A clockwork toy needs one spring to drive it through an arbor with a round core of 4.8 mm, which has a groove along it. From the arbor's axis, a fixed anchor pin of 2 mm stands 8.8 mm to one side and 8 mm up with 5.1 mm of free length, and two shafts limit the coils to a radius of 10 mm. The spring must give at least 11 N mm over three turns of the arbor, survive a user who keeps turning the key once it is tight, and be supplied 50,000 times a year.

The free length of the anchor pin allows a strip 4.5 mm wide. At 0.2 mm thick and about 620 mm long, it gains 206,000 × 4.5 × 0.2³ / 12 × 2π / 620 = 6.3 N mm a turn. Two turns from slack it gives 12.6 N mm. Wound tight it gives about 39 N mm, since the inner coils bend more than the average as they close on the core.

Run down, it has some 16.6 turns inside a radius of 9.5 mm. Packed solid on the core, the same strip makes 21.6 turns. So it stops after five, and harder turning can't bend the coils further. The inner coils then see 39 / 0.03 = 1300 MPa, which calls for tempered spring strip.

Both ends are formed before coiling. The outer end hooks 270° round the anchor pin. The inner end wraps the core by a little over half a turn and finishes in a short tang that drops into the groove, so the spring needs no hole or rivet.

The part in CadQuery (millimetres):

```python
"""Mainspring."""

from math import atan2, cos, degrees, radians, sin, sqrt
import cadquery as cq

MODULE = 0.4
MAIN = (48, 9)
SHOULDER = cq.Vector(3.6, 45.5)
ARM_CRANK = SHOULDER + cq.Vector(1.7, -5.5)
ARBOR_BEARING = -80
ANCHOR = cq.Vector(8.8, 8)
ANCHOR_D = 2
CORE_D = 4.8
SPRING_W, SPRING_T, SPRING_R, SPRING_INNER_R, SPRING_HALF_TURNS = 4.5, 0.2, 9.4, 2.8, 31
SPRING_HOOK, SPRING_WRAP, SPRING_PLAY, TANG_R = 270, 200, 0.03, 4.5 * SPRING_T  # round the anchor and round the core; the middle of the tang's bend


def polar(r, angle):
    return cq.Vector(r * cos(radians(angle)), r * sin(radians(angle)))


def bearing(v):
    return degrees(atan2(v.y, v.x))


ARBOR = ARM_CRANK + polar(MODULE * sum(MAIN) / 2, ARBOR_BEARING)


def bent(start, heading, side, moves):
    """Middle line of a flat wire that is fed (length), turned over and bent (angle, radius), to the left (side 1) or right (-1)."""
    at, path = start, cq.Workplane("XY").moveTo(start.x, start.y)
    for move, *size in moves:
        if move == "FEED":
            at = at + polar(size[0], heading)
            path = path.lineTo(at.x, at.y)
        elif move == "TURN":
            side = -side
        else:
            angle, r = size
            toward = heading + side * 90
            centre = at + polar(r, toward)
            middle, end = (centre - polar(r, toward + side * a) for a in (angle / 2, angle))
            path = path.threePointArc((middle.x, middle.y), (end.x, end.y))
            at, heading = end, heading + side * angle
    return path


WRAP_R = (CORE_D + SPRING_T) / 2 + SPRING_PLAY
TANG_CENTRE = cq.Vector(sqrt((WRAP_R - TANG_R) ** 2 - TANG_R**2), -TANG_R)  # of its bend, on the arbor; its end points at the axis


def spring_strip():
    """Start, heading, first side and moves of the mainspring, from the hook round its anchor to the tang."""
    hook = (ANCHOR_D + SPRING_T) / 2 + SPRING_PLAY
    step = (SPRING_R - SPRING_INNER_R) / (SPRING_HALF_TURNS - 1)
    lead = sqrt(ANCHOR.Length**2 - (SPRING_R + hook) ** 2)
    onto = bearing(ANCHOR) + degrees(atan2(lead, SPRING_R + hook))  # where the strip meets the coil
    start, nose = onto + 180 + SPRING_HOOK, bearing(TANG_CENTRE)
    wrap = SPRING_WRAP + meshed(ARBOR, onto + SPRING_WRAP - nose, ARM_CRANK, MAIN) % (360 / MAIN[1]) * MAIN[1] / MAIN[0]  # and up to 7.5 degrees more, until a wheel of 48 teeth on the arbor meshes with an unturned pinion of 9 on the shaft at ARM_CRANK
    moves = [*[("BEND", SPRING_HOOK / 2, hook)] * 2, ("FEED", lead), ("TURN",)]
    moves += [("BEND", 180, SPRING_R - k * step) for k in range(SPRING_HALF_TURNS)]
    moves += [("BEND", 180, (SPRING_INNER_R + WRAP_R) / 2), *[("BEND", wrap / 2, WRAP_R)] * 2, ("BEND", 90 - nose, TANG_R)]
    return ANCHOR + polar(hook, start), start - 90, -1, moves


def meshed(wheel_at, wheel_angle, pinion_at, teeth):
    """The angle at which a pinion meshes with its wheel."""
    line = bearing(pinion_at - wheel_at)
    return line + 180 + 180 / teeth[1] + (line - wheel_angle) * teeth[0] / teeth[1]


start, heading, side, moves = spring_strip()
result = (
    cq.Workplane(cq.Plane(origin=start, xDir=polar(1, heading + side * 90), normal=polar(1, heading)))
    .rect(SPRING_T, SPRING_W)
    .sweep(bent(start, heading, side, moves), transition="transformed")
)
```
